A coloured trim covers the foot of a robot's round body. Two equal pieces, one at the front and one at the rear, each span 70 degrees to either side. Heights count from the underside of the body's 3 mm floor plate; the front is -y.

- Visible face: an upright arc of 2,240 mm radius, 230.6 mm from the axis at -45 and 222.0 mm at +6.
- The shell above starts at +6.5. Its lower corners, at 70 degrees, are rounded by 28 mm; the trim must fill what they leave.
- Behind it: a light ring of 224 mm radius from -44 to -30, and the shell's tongues out to 218.7 mm from -1 upward.
- M3 threads in the plate at (±182, -90) and (±102, -175). The plate is notched 15 mm wide, from 5.5 mm in front of each.
- No screws visible from outside.
- 3,000 a year.

Light ring and tongues leave little depth behind the visible face, so the wall is 3 mm, with about 1 mm free to the ring. ABS moulds well at that thickness and takes the coloured paint.

The mould opens straight to the front. At 70 degrees the wall still leans 20 degrees to that direction, so the whole arc comes out without slides.

Four tabs reach back under the floor plate and are screwed from below, out of sight. They run straight backward and not toward the axis, so they leave the same mould. They get thicker toward the wall for draft, and the plate's notches make room for that. Their 3.6 mm holes are drilled afterwards, as they lie across the draw.

Solid tabs, 3 mm thick at the screw, would be too thick for a painted face: they would meet the 3 mm wall at 3.4 and 3.7 mm, where about 1.8 mm is the most that leaves no sink marks. So each tab is a channel that is open downward and at its tip, and still leaves the mould without slides: a plate with two side ribs, 5 mm deep in all. Plate and ribs are 1 mm thick at the tip and at most 1.5 mm (inner tabs) and 1.8 mm (outer tabs) at the wall. That takes a draft of 0.5 degrees on each face; with 0.6 the longest rib would reach 2 mm. The outer tabs' ribs meet the wall aslant and cover up to 3 mm of its inside; a filling primer under the paint levels the faint lines that may show there.

The head of an M3 x 6 screw lies between the ribs, and its end stands 2 mm above the floor plate.

At both ends a tip rises up to 22 mm above the upper edge and fills the shell's rounded corner, with a gap of 0.5 mm.

The part in CadQuery (millimetres):

```python
"""Band, the front piece. z = 0 is the ground under the robot; the floor plate's underside lies at z = 337."""

import math
import cadquery as cq

WALL = 3
SEAM = 0.5  # gap between neighbouring shells
RIB_DRAFT = 0.5  # more would make the tabs too thick at the painted wall
EDGE_DRAFT = 2
TAB_W, TAB_TIP, TAB_SEAT, TAB_ROOT, TAB_HOLE = 12, 5, 5.5, 75, 3.6  # fixing tabs: width, behind and ahead of the screw, drafted root, drilled hole
TAB_T, TAB_H = 1.1, 5  # they are channels: thickness of plate and ribs near the screw, and depth in all
WAIST_R, WAIST_Z, FLANK_ARC = 195, 690, 2240
BAND_LOW, BAND_TOP, SHELL_ARC, SHELL_CORNER = 292, 343, 70, 28
SHELL_LOW = BAND_TOP + SEAM
BAND_TABS = [(-182, -90), (-102, -175), (102, -175), (182, -90)]
FLOOR_Z = 337


def tan(angle):
    return math.tan(math.radians(angle))


def polar(r, angle, z=0):
    """A point at an angle from the front toward +x."""
    return cq.Vector(r * math.sin(math.radians(angle)), -r * math.cos(math.radians(angle)), z)


def meridian(angle):
    """The upright plane through the robot's axis at that angle: x outward, y up."""
    return cq.Plane((0, 0, 0), polar(1, angle), polar(1, angle - 90))


def flank(z, depth=0):
    """The body's radius at a height, that deep under its skin."""
    return WAIST_R + FLANK_ARC - math.sqrt((FLANK_ARC + depth) ** 2 - (z - WAIST_Z) ** 2)


def barrel(z0, z1, depth=0, arc=180, thick=None):
    """The body between two heights and arc degrees to each side: solid, or a layer of that thickness."""
    heights = (z0, (z0 + z1) / 2, z1)
    outer = [(flank(z, depth), z) for z in heights]
    profile = cq.Workplane(meridian(-arc)).moveTo(*outer[0]).threePointArc(outer[1], outer[2])
    if thick:
        inner = [(flank(z, depth + thick), z) for z in (z0 + thick * tan(EDGE_DRAFT), heights[1], z1 - thick * tan(EDGE_DRAFT))]
        profile = profile.lineTo(*inner[2]).threePointArc(inner[1], inner[0])
    else:
        profile = profile.lineTo(0, z1).lineTo(0, z0)
    return profile.close().revolve(2 * arc, (0, 0, 0), (0, 1, 0))


def tab(x, y, z):
    """A channel, open downward and at its tip, that reaches back from a front wall to a screw at x, y; z is its top."""
    lofts = []
    for inset, way in ((0, 1), (TAB_T, -1)):  # its outside, then the room between the ribs
        sections = []
        for back in (-TAB_TIP, TAB_SEAT + TAB_ROOT):
            lean = (back - TAB_SEAT / 2) * tan(RIB_DRAFT)
            width, height = TAB_W - 2 * inset + 2 * way * lean, TAB_H + 2 * lean
            middle = z - inset + way * lean - height / 2
            sections.append(cq.Workplane("XZ", origin=(x, y - back, middle)).rect(width, height).val())
        lofts.append(cq.Workplane(obj=cq.Solid.makeLoft(sections)))
    outside, room = lofts
    return outside.cut(room)


def corner_wedge(side, gap=0):
    """What the rounded lower corner of a shell leaves to the band."""
    r, foot = SHELL_CORNER, SHELL_LOW - 1
    at = polar(flank(SHELL_LOW), side * SHELL_ARC)
    plane = cq.Plane(at, polar(1, side * SHELL_ARC + 90), polar(1, side * SHELL_ARC))
    corner = cq.Workplane(plane).moveTo(-side * (r + 1), foot + r).circle(r + gap).extrude(2 * WALL, both=True)
    return cq.Workplane(plane).moveTo(0, foot).rect(2 * r, 2 * r).extrude(2 * WALL, both=True).cut(corner)


def moulded_band():
    band = barrel(BAND_LOW, BAND_TOP, 0, SHELL_ARC, WALL)
    tips = barrel(BAND_TOP - WALL, BAND_TOP + SHELL_CORNER * 0.8, 0, SHELL_ARC, WALL)
    for side in (-1, 1):
        band = band.union(tips.intersect(corner_wedge(side, SEAM)))
    room = barrel(BAND_LOW, BAND_TOP, WALL / 2)
    for x, y in BAND_TABS:
        band = band.union(tab(x, y, FLOOR_Z).intersect(room))
    return band


holes = (
    cq.Workplane("XY", origin=(0, 0, FLOOR_Z - WALL / 2))
    .pushPoints(BAND_TABS)
    .circle(TAB_HOLE / 2)
    .extrude((WALL + 1) / 2, both=True)
)

result = moulded_band().cut(holes)
```
